Design a hollow stem that carries one push-on suction cup on a vacuum head. A head has six, so we need 3,600 a year.

Measure from the head's face. Inward, the hole is a plain 5.4 mm seat for 1.4 mm and then M5 down to 8.3 mm. Vacuum passages cross below. The nearest is a tapped mouth that begins 7.5 mm in, and the stem must end short of it. An O-ring 3.8 x 1 should seal in the plain seat and stay on the stem when it is unscrewed. Outward, the cup needs a neck 4 mm across and 3 mm long under a button of 5.8 mm, with nothing sharp to cut its rubber. Neighbouring stems stand 13.25 mm apart, and a spanner must fit between them.

Each stem presses with up to 52 N. The suction is -60 kPa. Customers change cups often and not gently.

Free-cutting brass hexagon, 8 mm across flats, gives the spanner faces without milling and turns quickly at this quantity. The stem is drilled from both ends, tumbled to dull its edges and nickel plated.

The hexagon is 6 mm high and 9.2 mm over its corners, which leaves 4 mm to the next stem. Its underside bears on the head and takes the push. Above it come a 6.5 mm collar, the 4 mm neck and a 2 mm button with a 0.7 mm rounded edge, over which the cup slides. The stem stands 14 mm proud.

The thread is 5.5 mm long and starts behind a relief 3.8 mm across and 1.6 mm long. The O-ring sits in the relief, and the 5 mm thread keeps it there. In the 5.4 mm seat it has 0.8 mm of room, or 20% squeeze. The shank ends 7.1 mm in, 0.4 mm short of the nearest passage.

The bore is 1.8 mm. It leaves 10 mm² in the neck, so 52 N gives 5 MPa.

The model, in FreeCAD:

```python
"""Stem. The face that bears on the head is at z = 0."""

import FreeCAD as App
import Part
from FreeCAD import Vector
from math import cos, radians, sin, tan

M5 = 5
STEM_FLATS, STEM_HEX, STEM_HEX_CHAMFER = 8, 6, 30
COLLAR_D, COLLAR = 6.5, 3
NECK_D, NECK = 4, 3
BUTTON_D, BUTTON, BUTTON_ROUND = 5.8, 2, 0.7
STEM_CHAMFER = 0.4
STEM_BORE = 1.8
STEM_THREAD, STEM_RELIEF_D, STEM_RELIEF = 5.5, 3.8, 1.6  # M5 x 0.8
THREAD_START = 0.6
STEM_CORNERS = STEM_FLATS / cos(radians(30))
STEM_HEX_DROP = (STEM_CORNERS - STEM_FLATS) / 2 * tan(radians(STEM_HEX_CHAMFER))
STEM_HEIGHT = STEM_HEX + COLLAR + NECK + BUTTON
STEM_SHANK = STEM_RELIEF + STEM_THREAD


def half_section(*points):
    """A closed outline of (radius, z), to be revolved about Z."""
    corners = [Vector(r, 0, z) for r, z in points]
    return Part.Face(Part.makePolygon(corners + corners[:1]))


def hexagon(flats):
    """A hexagon with a flat toward +X."""
    radius = flats / 2 / cos(radians(30))
    corners = [Vector(radius * cos(radians(a)), radius * sin(radians(a)), 0) for a in range(30, 390, 60)]
    return Part.Face(Part.makePolygon(corners + corners[:1]))


def circles(part, d, z):
    """The circular edges of that diameter, at height z."""
    return [e for e in part.Edges if isinstance(e.Curve, Part.Circle) and abs(e.Curve.Radius - d / 2) < 1e-4 and abs(e.Curve.Center.z - z) < 1e-4]


stem = half_section((0, 0), (STEM_CORNERS / 2, 0), (STEM_CORNERS / 2, STEM_HEX - STEM_HEX_DROP), (STEM_FLATS / 2, STEM_HEX), (0, STEM_HEX)).revolve(Vector(0, 0, 0), Vector(0, 0, 1), 360)
stem = stem.common(hexagon(STEM_FLATS).extrude(Vector(0, 0, STEM_HEX)))
stem = stem.multiFuse([
    Part.makeCylinder(COLLAR_D / 2, COLLAR, Vector(0, 0, STEM_HEX)),
    Part.makeCylinder(NECK_D / 2, NECK, Vector(0, 0, STEM_HEX + COLLAR)),
    Part.makeCylinder(BUTTON_D / 2, BUTTON, Vector(0, 0, STEM_HEIGHT - BUTTON)),
    Part.makeCylinder(STEM_RELIEF_D / 2, STEM_RELIEF, Vector(0, 0, -STEM_RELIEF)),
    Part.makeCylinder(M5 / 2, STEM_THREAD, Vector(0, 0, -STEM_SHANK)),
]).removeSplitter()
stem = stem.makeFillet(BUTTON_ROUND, circles(stem, BUTTON_D, STEM_HEIGHT))
stem = stem.makeChamfer(STEM_CHAMFER, circles(stem, COLLAR_D, STEM_HEX + COLLAR))
stem = stem.makeChamfer(THREAD_START, circles(stem, M5, -STEM_SHANK))
stem = stem.cut(Part.makeCylinder(STEM_BORE / 2, STEM_SHANK + STEM_HEIGHT, Vector(0, 0, -STEM_SHANK)))

result = stem
Part.show(result)
```
